Piston for a double-acting cylinder, 20 mm bore, 8 bar, 251 N of thrust, one grip every 10 seconds.

All lengths run rearward from its front face, which clamps a magnet carrier.
- **Rod:** a 5.98 mm shank enters 2 mm. An M5 stud follows, threaded from 3.6 to 9.8 mm.
- **Guide and seal:** split wear ring 20 × 17 × 4, and O-ring 16 × 2.
- **Rear cushion:** rubber washer, 15 mm outside, 7.5 mm bore, 2 mm thick. With the piston fully back, the washer's rear face is at 15.8 mm, against the end cap. The cap has a recess there, 11 mm across and 2.6 mm deep.
- **Air:** in that position a 1.5 mm hole in the cylinder wall is centred at 13.3 mm and must stay open.

The rod has no flats, so fitters must turn piston and rod together from the rear, to 1.5 N m. We build 5,000 a year.

I turn it from 6061-T6, which is light and strong enough for 251 N. The grooves, pilot bore and thread come in one chucking, so the seal runs true to the rod.

The body is 19.8 mm across and never needs to touch the bore, because the wear ring guides it. The O-ring's groove has a 16.5 mm root. That leaves 1.75 mm for a 2 mm cord, a squeeze of 12.5%, low for easy running. The groove is 2.5 mm wide, with spare room for grease.

The last 2.5 mm narrows to 17 mm. This leaves a 1.5 mm gap round the tail, so air from the wall hole can spread behind the piston.

A 7.5 mm neck holds the washer. Behind it stands a 9 mm button with an 8 mm hexagon. The washer stretches over the button and stays put, and a socket turns the rod by it. The M5 hole is blind, so no air leaks through.

The model, in build123d:

```python
"""Piston. The face toward the rod lies on z = 0."""

import math
from build123d import *

M5 = 5
M5_CORE = 4.2
DRILL_POINT = 140  # carbide drills
LEAD = 0.3  # lead-in chamfer of holes and shaft ends
BORE_D, BORE_X, CAP_X = 20, 15, 55  # the bore runs from BORE_X to the cap's collar; the cap's face stands at CAP_X
STROKE = 15  # between the bumpers
BUMPER_BORE = 7.5
BUMPER_T = 2
MAGNET_L = 4
MAGNET_PLAY = 0.2
CARRIER_FLANGE = 3
PISTON_D, PISTON_LAND = 19.8, 1.5
PISTON_TAIL_D, PISTON_TAIL_L = 17, 2.5  # keeps the rear port clear
BUTTON_D, BUTTON_L, BUTTON_AF = 9, 2, 8  # hexagon for an 8 mm socket; the rear bumper is stretched over it and sits behind it
WEAR_BORE = 17
WEAR_L = 4
WEAR_FLOAT = 0.2
PISTON_RING_ROOT = 16.5
PISTON_RING_W = 2.5
PILOT_D, PILOT_L = 6, 2  # the rod's shank, and how far it enters the piston
PISTON_THREAD, PISTON_DRILL = 11, 12.5


def tan(angle):
    return math.tan(math.radians(angle))


CARRIER_X = BORE_X + STROKE + BUMPER_T
CARRIER_L = CARRIER_FLANGE + MAGNET_L + MAGNET_PLAY
PISTON_X = CARRIER_X + CARRIER_L
PISTON_L = CAP_X - BUMPER_T - PISTON_X
WEAR_GROOVE_W = WEAR_L + WEAR_FLOAT
PISTON_RING_AT = 2 * PISTON_LAND + WEAR_GROOVE_W
UP = (Align.CENTER, Align.CENTER, Align.MIN)


def turned(*outline, on=Plane.XY):
    """Revolves a half section, given as (diameter, z), about the Z of a plane."""
    with BuildSketch(Plane(on.origin, on.x_dir, -on.y_dir), mode=Mode.PRIVATE) as half:
        Polygon(*[(d / 2, z) for d, z in outline], align=None)
    return revolve(half.sketch, Axis(on.origin, on.z_dir), mode=Mode.PRIVATE)


def point(d):
    """The length of a drill's point."""
    return d / 2 / tan(DRILL_POINT / 2)


def tapped_hole(d, core, thread, drill):
    """A blind tapped hole that runs from z = 0 down."""
    return turned((0, 0), (d, 0), (d, -thread), (core, -thread), (core, -drill), (0, -drill - point(core)))


def rims(part, *diameters):
    """The round edges of these diameters."""
    return part.edges().filter_by(GeomType.CIRCLE).filter_by(lambda e: any(abs(2 * e.radius - d) < 1e-4 for d in diameters))


def groove(outside, root, start, width):
    """The room of a ring groove."""
    return turned((root, start), (outside, start), (outside, start + width), (root, start + width))


grooves = [groove(BORE_D, WEAR_BORE, PISTON_LAND, WEAR_GROOVE_W), groove(BORE_D, PISTON_RING_ROOT, PISTON_RING_AT, PISTON_RING_W)]
hole = tapped_hole(M5, M5_CORE, PISTON_THREAD, PISTON_DRILL)
with BuildPart() as piston:
    Cylinder(PISTON_D / 2, PISTON_L - PISTON_TAIL_L, align=UP)
    chamfer(rims(piston, PISTON_D), LEAD)
    Cylinder(PISTON_TAIL_D / 2, PISTON_L, align=UP)
    Cylinder(BUMPER_BORE / 2, PISTON_L + BUMPER_T, align=UP)
    with Locations((0, 0, PISTON_L + BUMPER_T)):
        Cylinder(BUTTON_D / 2, BUTTON_L, align=UP)
    chamfer(piston.edges().sort_by(Axis.Z)[-1], LEAD)
    add(grooves, mode=Mode.SUBTRACT)
    add(hole, rotation=(180, 0, 0), mode=Mode.SUBTRACT)
    Cylinder(PILOT_D / 2, PILOT_L + LEAD, align=UP, mode=Mode.SUBTRACT)
    chamfer(rims(piston, PILOT_D).sort_by(Axis.Z)[0], LEAD)
    with BuildSketch(Plane.XY.offset(PISTON_L + BUMPER_T)):
        Circle(BUTTON_D)
        RegularPolygon(BUTTON_AF / 2, 6, major_radius=False, mode=Mode.SUBTRACT)
    extrude(amount=BUTTON_L, mode=Mode.SUBTRACT)

result = piston.part
```
